A single-use pipette for watery liquids draws and delivers through a separate end piece, which closes the lower end of a clear polystyrene tube, 9.8 mm outside and 7.84 mm in the bore, cut square. The joint must be airtight, leave nothing foreign in the sample and let the tube drain; the inside volume must repeat from piece to piece, because the tube's scale counts it. The end has to reach the bottom of a conical vessel that is 5 mm wide there and opens to 14.5 mm over 20 mm, let 10 mL run out by gravity within 15 s from a level about 230 mm above the outlet, and bear 2 N sideways. It may add up to 40 mm below the tube, and 10 million are needed a year.

Repeatable volume calls for a tooled inside, so the tip is injection moulded over one core that shuts off at the orifice. It is medical polystyrene, like the tube, so that the two can be welded without glue.

The cone is 3.4 mm across its end, which leaves 0.8 mm all round in the vessel's bottom. A 1.5 mm orifice empties 10 mL in about 4 s by ideal outflow, leaving margin for losses. Inside, the cone opens to 6.8 mm and then to a 7.25 mm funnel, so the tube drains into it.

A 1.6 mm spigot carries a band 0.20 to 0.24 mm over the bore, which melts and seals. A 0.3 mm ridge on the shoulder fuses to the tube's face, and a groove between them takes most of the melt. The mould parts 1 mm below the shoulder, clear of the weld. The sideways load bends the spigot's root with 2 × 35 / 25 mm³ = 3 MPa.

The part in OpenSCAD (millimetres):

```openscad
// Tip. Along Z from the orifice.

$fn = 96;

BARREL_D = 9.8;
BORE = 7.84;  // 20.7 mm to the millilitre; gauged to +-0.05, which is 0.12 mL of the 0.2 allowed
BAND_ROOT_D = BORE + 0.24;  // shear joint
BAND_END_D = BORE + 0.2;
BAND_L = 1;
RIDGE_H = 0.3;  // energy director
RIDGE_W = 0.35;
TRAP_H = 0.4;  // groove between band and ridge that their melt fills
TRAP_W = 0.35;
TRAP_TAPER = 0.04;
LEAD_L = 0.6;  // entry chamfer of the spigot
LEAD_W = 0.3;
TIP_L = 35;
CONE_L = 34;  // seam and gate lie here, clear of the weld
TIP_END_D = 3.4;
TIP_SHOULDER_D = BARREL_D - 0.04;  // draft
TIP_ROUND = 0.5;
ORIFICE = 1.5;
KNEE_D = 6.8;  // top of the tip's inner cone
FUNNEL_FOOT_D = 6.85;  // drains the barrel into the tip
FUNNEL_D = 7.25;
TIP_SPIGOT_L = BAND_L + LEAD_L;

// From the spigot's mouth down to the orifice.
TIP_INSIDE = [
    [FUNNEL_D / 2, TIP_L + TIP_SPIGOT_L],
    [FUNNEL_FOOT_D / 2, TIP_L + BAND_L],
    [KNEE_D / 2, CONE_L],
    [ORIFICE / 2, 0],
];

// Ridge, flash groove and band at the shoulder at height z.
function weld_seat(z) =
    let (root = BAND_ROOT_D / 2, foot = root + TRAP_W, floor_z = z - TRAP_H)
    [
        [foot + RIDGE_W, z],
        [foot + RIDGE_W / 2, z + RIDGE_H],
        [foot, z],
        [foot - TRAP_TAPER, floor_z],
        [root + TRAP_TAPER, floor_z],
        [root, z],
        [BAND_END_D / 2, z + BAND_L],
    ];

// Rounded outer rim of the orifice end, from the end face up to the cone.
function end_round(steps = 24) =
    let (
        slope = atan2(CONE_L, (BARREL_D - TIP_END_D) / 2),
        x = TIP_END_D / 2 - TIP_ROUND * tan(slope / 2)
    )
    [for (i = [0 : steps])
        let (a = -90 + slope * i / steps)
        [x + TIP_ROUND * cos(a), TIP_ROUND + TIP_ROUND * sin(a)]];

module tip() {
    rotate_extrude()
        polygon(concat(
            end_round(),
            [
                [BARREL_D / 2, CONE_L],
                [TIP_SHOULDER_D / 2, TIP_L],
            ],
            weld_seat(TIP_L),
            [[BAND_END_D / 2 - LEAD_W, TIP_L + TIP_SPIGOT_L]],
            TIP_INSIDE
        ));
}

tip();
```
